- Round orange ear on each side of a toy robot's head; it only decorates, but children will pick at it.
- The head is two shells that close on a seam through the ear's axis.
- Measured along that axis, outward from the datum, which lies within about 0.5 mm of the head's outer face at the hole's edge: the hole is 17.0 mm across, in a wall about 1.2 mm thick. Behind it stand four ribs 1.2 mm thick, two in each shell, whose notches form a broken groove 19.2 mm across, from -3.8 to -2.55 mm.
- The ear should stand a few millimetres proud, with a shallow dish in its face.
- It must not come off by pulling, and must survive drops from 850 mm.
- 200,000 a year, two to a robot.

Since the head closes round the ear, the head can also hold it. A brim 18.8 mm across and 1.1 mm thick lies in the groove and overlaps the 17 mm hole by 0.9 mm all round. No glue or screw is needed, and a pull from outside bears on the shells' four ribs; should they give, the brim still meets the wall round the hole.

The visible body is 16.8 mm across at the brim and narrows to 14 mm at the top, 3.7 mm above the datum. The taper is also its draft. A 10 mm dish sinks 0.4 mm at its edge. The back is hollow, leaving walls of about 1.1 to 1.6 mm, so the face does not sink.

The shape is fully round, so the same cap fits left and right at any angle. ABS in a plain two-plate tool does it, with the gate on the brim, where the head covers the mark.

The part in CadQuery (millimetres):

```python
"""Ear cap."""

import cadquery as cq

EAR_D, EAR_TOP_D, EAR_H, EAR_DISH_D = 16.8, 14, 3.7, 10
EAR_BRIM_D = 18.8
EAR_BRIM_Z = -2.6
EAR_BRIM_H = 1.1

r, low = EAR_D / 2, EAR_BRIM_Z - EAR_BRIM_H
top_corner = (EAR_TOP_D / 2, EAR_H)
inner_corner = (EAR_TOP_D / 2 - 0.8, EAR_H - 1.6)

outline = (
    cq.Sketch()
    .polygon([
        (0, EAR_H - 0.25),
        (EAR_DISH_D / 2, EAR_H - 0.4),
        (EAR_DISH_D / 2 + 0.4, EAR_H),
        top_corner,
        (r - 0.05, 0.6),
        (r, EAR_BRIM_Z),
        (EAR_BRIM_D / 2 - 0.03, EAR_BRIM_Z),
        (EAR_BRIM_D / 2, low),
        (r - 1.15, low),
        (r - 1.3, 0.3),
        inner_corner,
        (0, EAR_H - 1.5),
        (0, EAR_H - 0.25),
    ])
    .vertices(cq.selectors.NearestToPointSelector((*top_corner, 0)))
    .fillet(0.8)
    .reset()
    .vertices(cq.selectors.NearestToPointSelector((*inner_corner, 0)))
    .fillet(0.5)
    .reset()
)

result = cq.Workplane("XZ").placeSketch(outline).revolve(360, (0, 0, 0), (0, 1, 0))
```
